Design the door behind which a robot's battery sits. It is opened at each battery change, and closed it keeps the pack pushed into its socket.

Datum: x backward, y sideways from the middle, z up from the hip axis.
- Opening in the back skin: 130.6 x 116.6 mm with 8 mm corners, centred at z = 163. The skin is 2.2 mm thick and curved, with its outside at x = 75 to 79 along the middle.
- Two frame plates end at x = 65, with M3 threads at y = ±30, z = 122.5 and 210.5.
- Battery: 2.4 kg, rear face at x = 62, from z = 125 to 206. The middle 48 mm of its width has a finger grip and can't be pressed on.
- Foam strips, 50 x 10 x 3 mm, may be used.
- Load from the pack in a fall: 70 N backward.
- 50 a year.

The door has to follow a curved back and reach inward to two different depths, for the screws and for the pack. Sintered PA12 gives all of that in one piece at this number; it is then painted.

It is a 2.2 mm wall that stands 3 mm proud of the back. Its rim reaches into the opening with 0.6 mm all round, so the door finds its own place before the screws go in.

Four 11 mm bosses run in to x = 65 and rest on the frame plates, so the screws load the frame and not the skin. Their heads sit deep, on 2 mm of nylon.

Two upright ribs, 10 mm wide at y = ±32, press on the pack beside its finger grip. They end 2 mm behind it and carry 3 mm foam. The foam is squeezed by 1 mm, which takes up tolerances and keeps the pack from rattling. In a fall the ribs pass the 70 N on to the door and its four screws.

CAD program (FreeCAD, mm):

```python
"""Battery door. It stands proud of the back, and its rim reaches into the opening."""

import math
import FreeCAD as App
import Part
from FreeCAD import Vector

SIDES = (-1, 1)
WAIST_Z = 61  # heights in the torso count from the hip pitch axis
CLEARANCE = 3.4
HEAD = 5.5
BASE_TOP = WAIST_Z + 8
SHELF_T = 5
TRAY_Z = 125
SHELF_Z = 213
BATTERY_L = 124
BATTERY_H = 81
BATTERY_FRONT = -62
PAD = (50, 10, 3)
PAD_GAP = 2
DOOR_PAD_Y = 32
DOOR_X, DOOR_Z, DOOR_H, DOOR_W, DOOR_PROUD = 65, 163, 116, 130, 3
DOOR_GRIP = 2
DOOR_SEATS = [Vector(DOOR_X, side * 30, z - SHELF_T / 2) for side in SIDES for z in (TRAY_Z, SHELF_Z)]
SHELL_WALL = 2.2
SEAM = 0.6

# Rows (z, front, back, half width, fullness), and the dome (depth, squareness at front, back and sides) that closes the top.
TORSO_SKIN = ((BASE_TOP + 0.3, -81, 68, 84, 3.5), (115, -87, 76, 90, 3.5), (175, -93, 79, 96, 3.5), (372, -97, 79, 103, 3.3))
DOOR_SKIN = tuple((z, front, back + DOOR_PROUD, *rest) for z, front, back, *rest in TORSO_SKIN)
DOME = (130, 2.1, 3.3, 6)


def discs(diameter, x0, x1):
    """A cylinder at each screw; x0 and x1 count from its seat."""
    return [Part.makeCylinder(diameter / 2, x1 - x0, seat + Vector(x0, 0, 0), Vector(1, 0, 0)) for seat in DOOR_SEATS]


def spline(points, first_way, last_way):
    """A cubic spline through the points, one unit of parameter apart, with these derivatives at its ends."""
    last = len(points) - 1
    poles = [points[0], points[0] + first_way * (1 / 3), *points[1:-1], points[-1] - last_way * (1 / 3), points[-1]]
    for _ in range(40):
        for k in range(1, last):
            a = 1 / 4 if k == 1 else 1 / 6
            c = 1 / 4 if k == last - 1 else 1 / 6
            poles[k + 1] = (points[k] - poles[k] * a - poles[k + 2] * c) * (1 / (1 - a - c))
    curve = Part.BSplineCurve()
    curve.buildFromPolesMultsKnots(poles, [4] + [1] * (last - 1) + [4], [float(k) for k in range(last + 1)], False, 3)
    return curve.toShape()


def section(z, front, back, half, fullness):
    """A level outline from front to back and half as wide each way; fullness 2 is an ellipse, 4 a cushion."""
    def point(step):
        c, s = math.cos(step * math.pi / 16), math.sin(step * math.pi / 16)
        r = (abs(c) ** fullness + abs(s) ** fullness) ** (-1 / fullness)
        return Vector((front + back) / 2 + r * c * (back - front) / 2, r * s * half, z)

    def arc(first):
        ways = [(point(k + 0.01) - point(k - 0.01)) * 50 for k in (first, first + 16)]
        return spline([point(first + k) for k in range(17)], *ways)

    return Part.Wire([arc(4), arc(20)])


def domed(row, depth, squareness):
    """Rows that close an end over depth; a squareness above 2 keeps the width longer, as shoulders do."""
    z, front, back, half, fullness = row
    mid, rows = (front + back) / 2, []
    for f in (0.12, 0.2, 0.3, 0.4, 0.5, 0.6, 0.7, 0.8, 0.87, 0.93, 0.97, 0.99, 1):
        rise = math.sqrt(1 - f * f)
        ahead, behind, across = ((1 - rise ** square) ** (1 / square) for square in squareness)
        rows.append((z + depth * (1 - rise), mid + (front - mid) * ahead, mid + (back - mid) * behind, half * across, fullness))
    return rows


def evenly(rows, count=22):
    """Rows at even steps, on curves that pass through the given ones and never overshoot them."""
    steps = [math.hypot(b[0] - a[0], max(abs(v - u) for u, v in zip(a[1:4], b[1:4]))) for a, b in zip(rows, rows[1:])]
    rates = [[(v - u) / h for u, v in zip(a, b)] for a, b, h in zip(rows, rows[1:], steps)]
    slopes = [rates[0], *([2 * p * q / (p + q) if p * q > 0 else 0 for p, q in zip(a, b)] for a, b in zip(rates, rates[1:])), rates[-1]]
    out = []
    for i in range(count):
        s, k = i * sum(steps) / (count - 1), 0
        while k < len(steps) - 1 and s > steps[k]:
            s, k = s - steps[k], k + 1
        t, h = s / steps[k], steps[k]
        out.append([(1 - t) ** 2 * ((1 + 2 * t) * a + t * h * p) + t * t * ((3 - 2 * t) * b + (t - 1) * h * q)
                    for a, b, p, q in zip(rows[k], rows[k + 1], slopes[k], slopes[k + 1])])
    return out


def skin(shape, wall=0.0):
    """The smooth solid through a skin's rows; with wall, the room inside it, which runs past the open end."""
    rows = []
    for k, row in enumerate(shape):
        a, b = shape[max(k - 1, 0)], shape[min(k + 1, len(shape) - 1)]
        inset = [wall * math.hypot(1, (b[i] - a[i]) / (b[0] - a[0])) for i in (1, 2, 3)]
        rows.append((row[0], row[1] + inset[0], row[2] - inset[1], row[3] - inset[2], row[4]))
    bottom = (rows[0][0] - (1 if wall else 0), *rows[0][1:])
    top = (rows[-1][0] - wall, *rows[-1][1:])
    rows = [bottom, *rows[1:-1], *domed(top, wall - DOME[0], DOME[1:])[::-1]]
    return Part.makeLoft([section(*row) for row in evenly(rows)], True, False, False, 8)


def back_window(width, height, z, x, depth):
    window = Part.makeBox(depth, width, height, Vector(x, -width / 2, z - height / 2))
    return window.makeFillet(8, [e for e in window.Edges if e.BoundBox.XLength > depth / 2])


width, height = DOOR_W - SEAM, DOOR_H - SEAM
room = skin(DOOR_SKIN, SHELL_WALL).common(back_window(width - 2 * SHELL_WALL, height - 2 * SHELL_WALL, DOOR_Z, 45, 50))
room = room.fuse(skin(TORSO_SKIN, SHELL_WALL))
for post in discs(11, 0, 50):
    room = room.cut(post)
rib_x = BATTERY_FRONT + BATTERY_L + PAD_GAP
for side in SIDES:  # ribs for the battery's pads
    room = room.cut(Part.makeBox(100 - rib_x, PAD[1], BATTERY_H - 20, Vector(rib_x, side * DOOR_PAD_Y - PAD[1] / 2, TRAY_Z + 10)))

door = skin(DOOR_SKIN).common(back_window(width, height, DOOR_Z, 45, 50))
door = door.cut(room)
for hole in discs(CLEARANCE, -0.5, DOOR_GRIP + 50) + discs(HEAD + 1, DOOR_GRIP, DOOR_GRIP + 50):
    door = door.cut(hole)

result = door.removeSplitter()
Part.show(result)
```
